The microscope focuses on an upright slide with 20 mm of travel, and this is its fixed half; ten a year. Datum: back face, guide centre, x down, motor on top.
- Column: tapped M4 at x −18 and 26, y −4 and 12.
- Two rails, 45 × 5.5 × 6: centred at x 0, seats 16 from the back, roller rows at y ±26, three M2 each, y ±22.5, 15 pitch.
- Screw axis 20 from the back, bearing block's foot 10: M3 at x −42, y ±18; 4 mm pins at y ±11.
- Motor bracket against x −72: M4 at y ±26, pins at y ±6, 5.5 from the back; M4 from the front at (−63, 17).
- M4 stop pins at x −30 and 14, y 15.
- Switch board: M2 at x ±15, y −35.
- Spring seat against x 40: M4 at y ±16, 5 from the back.

Optics of 0.6 kg hang 66 mm from the back. A stall pushes 780 N.

The weight is small: 0.6 kg at 66 mm makes 0.4 N·m. What counts is that the rails lie parallel, or the image wanders as it focuses. So it is one piece of 6061 with both rail seats milled in a single clamping.

The floor is a plain rectangle, 112 × 82 × 10 mm. Both ends work: the upper face takes the motor bracket's screws and pins, the lower one the spring seat. Ten millimetres is enough for M4 threads in the edge. But the spring seat's hole at y 16 runs toward the counterbore of the column screw at (26, 12), and drilled 11.5 mm deep it would break 0.3 mm into it. So both of the seat's holes are drilled 10.5 mm and tapped 9 mm, which leaves a wall of 0.5 mm; the screws enter 8 mm.

The rail beds are 50 mm long and 16 mm high, with shoulders at y ±20 that stand 2 mm above the seats. Between them a 37 mm channel holds the screw, the stop pins and the four column screws, whose heads are sunk in the floor.

On the −y side the bed ends at the rail, so the switch board lies flat beside it.

The model, in build123d:

```python
"""Focus base."""

from collections import namedtuple
from functools import cache
from build123d import *

def both(half):
    """From -half to +half."""
    return (-half, half)


def grid(us, vs):
    return [(u, v) for u in us for v in vs]


def row(count, pitch):
    """Evenly spaced places, centred on zero."""
    return [(k - (count - 1) / 2) * pitch for k in range(count)]


Metric = namedtuple("Metric", "pitch clear head sink key")
METRIC = {2: Metric(0.4, 2.4, 3.8, 4.3, 1.5), 2.5: Metric(0.45, 2.9, 4.5, 5, 2), 3: Metric(0.5, 3.4, 5.5, 6, 2.5),
          4: Metric(0.7, 4.5, 7, 7.5, 3), 6: Metric(1, 6.6, 10, 11, 5), 8: Metric(1.25, 9, 13, 14, 6)}
Screws = namedtuple("Screws", "size length side seat joint points kind", defaults=["Screw"])
LEAD_IN, REAM_STOCK, REAM_ROOM = 0.4, 0.2, 0.8
DOWEL_D = 4
DOWEL_LENGTH = 8
LIMIT_BOARD = (36, 12, 1.6)
OVERTRAVEL = 3
BOARD_SCREWS = Screws(2, 5, "+z", LIMIT_BOARD[2], 0, grid(both(15), [0]), "Hex screw")  # a flat spanner reaches them under a table
AXIS_HEIGHT = 10  # of the screw above the floor of its base
BLOCK_LENGTH = 12
BLOCK_FOOT = -3
BRACKET_FACE, MOTOR_FACE = -36, -52
HANGER_LENGTH = 12
BUMPER_D = 6
BUMPER_THREAD = 4
BUMPER_Y = 15
BLOCK_SCREWS = Screws(3, 12, "+z", BLOCK_FOOT, -AXIS_HEIGHT, grid([-BLOCK_LENGTH / 2], both(18)))
BRACKET_SCREWS = Screws(4, 20, "-x", MOTOR_FACE + 4.5, BRACKET_FACE, grid(both(26), [-14.5]))
LUG_SCREW = Screws(4, 20, "+z", 3.5, -AXIS_HEIGHT, [(-27, 17)])
BLOCK_DOWELS, BRACKET_DOWELS = grid([-BLOCK_LENGTH / 2], both(11)), grid(both(6), [0])
Slide = namedtuple("Slide", "way half rail rail_at table block nut travel pose preload board", defaults=[0])
FOCUS = Slide(26, 41, 45, 0, 25, -36, -14, (-10, 10), 0, both(9))
FLOOR = 10
SIDE_TOP = 15
RAIL_SEAT = 16
RIB_TOP = 20
CHANNEL = 37
RAIL_WIDTH = 6
RAIL_HEIGHT = 6
RAIL_GAP = 0.5
RAIL_PITCH = 15
RAIL_HOLES = -3.5
RAIL_SINK = 2.1
FURNACE_AT = (156, -38)
STATION_X = 6
COLUMN_AT = (166, 0)
OPTICAL_X = FURNACE_AT[0] + STATION_X - COLUMN_AT[0]  # the guide's centre lies 4 to one side of the column's middle
FOCUS_END = 40
SPRING_SEAT = 8
FOCUS_SCREWS = Screws(4, 12, "+z", 5.5, 0, grid((-18, 26), [y - OPTICAL_X for y in both(8)]))
SPRING_SEAT_SCREWS = Screws(4, 16, "+x", FOCUS_END + SPRING_SEAT, FOCUS_END, grid(both(16), [5]))
SPRING_SEAT_TAPPED, SPRING_SEAT_DRILLED = 9, 10.5  # drilled 11.5 deep, one would break into a column screw's counterbore
HERE = Location()
SIDES = {"+x": (1, 0, 0), "-x": (-1, 0, 0), "+y": (0, 1, 0), "-y": (0, -1, 0), "+z": (0, 0, 1), "-z": (0, 0, -1)}
HANGING = (Align.CENTER, Align.CENTER, Align.MAX)
CUT = Mode.SUBTRACT


def spots(side, level, points, at=HERE):
    """Places on the face that looks toward side; points are the other two coordinates in the order x, y, z."""
    axis = "xyz".index(side[1])
    across = (0, 1, 0) if axis == 0 else (1, 0, 0)
    return [at * Plane((*point[:axis], level, *point[axis:]), x_dir=across, z_dir=SIDES[side]).location for point in points]


def spot(side, level, point=(0, 0), at=HERE):
    return spots(side, level, [point], at)[0]


def block(x, y, z, mode=Mode.ADD):
    """A box between three spans."""
    with Locations([tuple(sum(span) / 2 for span in (x, y, z))]):
        Box(*(abs(span[1] - span[0]) for span in (x, y, z)), mode=mode)


def outline(corners):
    """A polygon; a third number at a corner is its radius."""
    if sum(a[0] * b[1] - a[1] * b[0] for a, b in zip(corners, corners[1:] + corners[:1])) < 0:
        corners = corners[::-1]
    with BuildSketch() as sketch:
        Polygon(*[corner[:2] for corner in corners], align=None)
        for u, v, radius in [corner for corner in corners if len(corner) == 3 and corner[2]]:
            fillet(sketch.vertices().sort_by_distance((u, v, 0))[0], radius)
    return sketch.sketch


def prism(axis, span, corners, mode=Mode.ADD):
    """An outline extruded along an axis."""
    plane = {"x": Plane.YZ.offset(min(span)), "y": Plane.XZ.offset(-max(span)), "z": Plane.XY.offset(min(span))}[axis]
    extrude(plane * outline(corners), abs(span[1] - span[0]), dir=plane.z_dir, mode=mode)


def drill(places, d, depth):
    with Locations(places):
        Cylinder(d / 2, depth, align=HANGING, mode=CUT)


def seat(places, d, depth):
    """A fitted bore with a lead-in."""
    drill(places, d, depth)
    with Locations(places):
        Cone(d / 2, d / 2 + LEAD_IN, LEAD_IN, align=HANGING, mode=CUT)


def thread(places, size, depth):
    """A blind tapped hole, drilled three pitches deeper."""
    drill(places, size, depth)
    drill(places, size - METRIC[size].pitch, depth + 3 * METRIC[size].pitch)


def tap(screws, at=HERE, through=0):
    """The tapped holes of a set of screws: blind, or through a wall of that thickness."""
    places = spots(screws.side, screws.joint, screws.points, at)
    if through:
        drill(places, screws.size, through)
    else:
        thread(places, screws.size, screws.length - abs(screws.seat - screws.joint) + 2 * METRIC[screws.size].pitch)


def clear(screws, at=HERE, sink=0):
    """The clearance holes of a set of screws, counterbored by sink."""
    drill(spots(screws.side, screws.seat, screws.points, at), METRIC[screws.size].clear, abs(screws.seat - screws.joint))
    if sink:
        drill([place * Pos(0, 0, sink) for place in spots(screws.side, screws.seat, screws.points, at)], METRIC[screws.size].sink, sink)


def reamed(places, d, depth, beyond=REAM_ROOM):
    """A blind reamed seat, drilled a little deeper."""
    seat(places, d, depth)
    drill(places, d - REAM_STOCK, depth + beyond)


def dowel_holes(side, level, points, at=HERE, beyond=REAM_ROOM):
    reamed(spots(side, level, points, at), DOWEL_D, DOWEL_LENGTH / 2 + 0.2, beyond)


def drive_frame(slide):
    return Pos(slide.block, 0, FLOOR + AXIS_HEIGHT)


BLOCK_SEAT, BRACKET_SEAT = Pos(0, 0, -AXIS_HEIGHT), spot("-x", BRACKET_FACE, (0, BRACKET_SCREWS.points[0][1]))


def rail_screws(length):
    return Screws(2, 8, "+z", RAIL_HEIGHT - RAIL_SINK, 0, grid(row(round(length / RAIL_PITCH), RAIL_PITCH), [RAIL_HOLES]))


def fixed_rails(slide):
    return [Pos(slide.rail_at, way * slide.way, RAIL_SEAT) * Rot(0, 0, turn) for way, turn in ((1, 0), (-1, 180))]


def bumper_points(nut, travel):
    beyond = OVERTRAVEL + BUMPER_D / 2
    return [(nut + travel[0] - beyond, BUMPER_Y), (nut + HANGER_LENGTH + travel[1] + beyond, BUMPER_Y)]


def board_place(slide):
    return Pos(slide.board, LIMIT_BOARD[1] / 2 - slide.half, FLOOR)


def slide_base(slide, x, board=True):
    """The guide bed between the two ends x, on a floor that is already there, with its holes."""
    for way in both(1):
        inner, rail = CHANNEL / 2, slide.way - RAIL_WIDTH
        rib = RIB_TOP if rail - inner > 3 else RAIL_SEAT + 2
        section = [(inner, FLOOR), (inner, rib), (rail, rib), (rail, RAIL_SEAT), (slide.way - RAIL_GAP, RAIL_SEAT)]
        if way < 0 and board:
            section += [(slide.way - RAIL_GAP, FLOOR)]
        else:
            section += [(slide.way - RAIL_GAP, SIDE_TOP), (slide.half, SIDE_TOP), (slide.half, FLOOR)]
        prism("x", x, [(way * y, z) for y, z in section])
    for place in fixed_rails(slide):
        tap(rail_screws(slide.rail), place)
    block_holes(drive_frame(slide))
    bumper_holes(slide)
    if board:
        tap(BOARD_SCREWS, board_place(slide))


def block_holes(drive):
    tap(BLOCK_SCREWS, drive)
    dowel_holes("+z", 0, BLOCK_DOWELS, drive * BLOCK_SEAT)


def bumper_holes(slide):
    drill(spots("+z", FLOOR, bumper_points(slide.nut, slide.travel)), BUMPER_THREAD, FLOOR)


def bracket_holes(slide, lug=True):
    tap(BRACKET_SCREWS, drive_frame(slide))
    dowel_holes("+z", 0, BRACKET_DOWELS, drive_frame(slide) * BRACKET_SEAT)
    if lug:
        tap(LUG_SCREW, drive_frame(slide), through=FLOOR)


@cache
def make_focus_base():
    with BuildPart() as part:
        block((FOCUS.block + BRACKET_FACE, FOCUS_END), both(FOCUS.half), (0, FLOOR))
        slide_base(FOCUS, both(FOCUS.table))
        bracket_holes(FOCUS)
        clear(FOCUS_SCREWS, sink=4.5)
        ends = spots(SPRING_SEAT_SCREWS.side, SPRING_SEAT_SCREWS.joint, SPRING_SEAT_SCREWS.points)
        drill(ends, SPRING_SEAT_SCREWS.size, SPRING_SEAT_TAPPED)
        drill(ends, SPRING_SEAT_SCREWS.size - METRIC[SPRING_SEAT_SCREWS.size].pitch, SPRING_SEAT_DRILLED)
    return part.part


result = make_focus_base()
```
